The skirt beside a robot's right track is painted steel sheet of 1.5 mm, and its free edge bends when it brushes a wall. This part stiffens that edge from outside. Zero is the foot's front corner; y runs aft and z up. The edge goes from (-74, 129) down to (0, 0), along to (372, 0), up to (410, 81) and on to (366, 129), where the skirt folds over. Both foot corners and the one at (410, 81) have 12 mm radii. A crease from (374, 117) to (-43, 82) turns the lower part inward by 2.5°. The lowest vent begins 21 mm above the foot. No screw may stand out towards the track. It is hit by stones and splashed; 30 a year.

Screws are ruled out, so the border is a band glued to the skirt's face. It follows the edge exactly, with the same 12 mm corners, and stops 2 mm short of the fold.

I make it 3 mm thick. Bonded to the 1.5 mm skin, the edge becomes 4.5 mm thick and (4.5 / 1.5)³ = 27 times as stiff as the bare sheet. A width of 10 mm gives the adhesive room and leaves 11 mm to the lowest vent. The inner corners have 10 mm radii.

Mild steel expands with the skirt, so heat does not shear the bond. The band is laser-cut flat and creased by 2.5° along the skirt's own line. Without the crease it would touch on one facet only, and the glue would have to fill a wedge.

The model, in CadQuery:

```python
"""Right border. x runs aft and y up (the brief's y and z), and the foot's front corner lies at (-142, 96).
Above the crease the glued face is on z = 0; -z points away from the track."""

import math
import cadquery as cq

SKIN_T, SKIN_R, SKIRT_X = 1.5, 1.5, 289
FENDER = [(SKIRT_X + SKIN_T, 226, -216, 224), (274, 253, -192, 195)]
SKIRT_FOOT, SKIRT_CORNER = [(-142, 96), (230, 96), (268, 177)], 12
CREASE, CREASE_ANGLE = ((232, 213), (-185, 178)), 2.5
BORDER_T, BORDER_W, BORDER_TOP, BORDER_R = 3, 10, 223, 10


def inset(points, t):
    """The polyline that runs t to the left of this one."""
    lefts = [cq.Vector(a[1] - b[1], b[0] - a[0]).normalized() for a, b in zip(points, points[1:])]
    moved = [cq.Vector(p) + (m + n) * (t / (1 + m.dot(n))) for p, m, n in zip(points, lefts[:1] + lefts, lefts + lefts[-1:])]
    return [(p.x, p.y) for p in moved]


def fold(plate, a, b, angle, radius):
    """Puts a bend into a plate whose upper face is on z = 0: what is left of the line a to b turns up by angle."""
    along = (cq.Vector(b) - cq.Vector(a)).normalized()
    line = cq.Plane(origin=(*a, 0), xDir=along, normal=cq.Vector(0, 0, 1).cross(along))
    hinge = cq.Vector(*a, radius)
    left = cq.Workplane(line).rect(2000, 2000).extrude(1000)

    flap = plate.intersect(left)
    sections = flap.faces().filter(lambda f: abs(line.toLocalCoords(f.Center()).z) < 1e-5).vals()
    folded = plate.cut(left)
    for section in sections:
        bend = cq.Solid.revolve(section, angle, hinge, hinge + along)
        folded = folded.union(cq.Workplane(obj=bend))
    return folded.union(flap.rotate(hinge, hinge + along, angle))


def skirt_edge():
    """The edge of the skirt, from and to the height at which the fender's first bend begins."""
    (x0, z0, front, back), (x1, z1) = FENDER[0], FENDER[1][:2]
    turn = math.atan2(x0 - x1, z1 - z0)
    top = z0 - (SKIN_R + SKIN_T) * math.tan(turn / 2)
    return [(front, top), *SKIRT_FOOT, (back, top)]


edge = skirt_edge()
inside = inset(edge, BORDER_W)
ends = [
    (a[0] + (b[0] - a[0]) * (BORDER_TOP - a[1]) / (b[1] - a[1]), BORDER_TOP)
    for a, b in (edge[:2], edge[-2:], inside[-2:], inside[:2])
]
rounds = [(p, SKIRT_CORNER) for p in SKIRT_FOOT] + [(p, BORDER_R) for p in inside[1:-1]]

blank = (
    cq.Workplane("XY")
    .polyline([ends[0], *SKIRT_FOOT, ends[1], ends[2], *inside[-2:0:-1], ends[3]])
    .close()
    .extrude(-BORDER_T)
)
for corner, radius in rounds:
    blank = blank.edges(cq.selectors.NearestToPointSelector((*corner, -BORDER_T / 2))).fillet(radius)

result = fold(blank, *CREASE, CREASE_ANGLE, SKIN_R + SKIN_T)
```
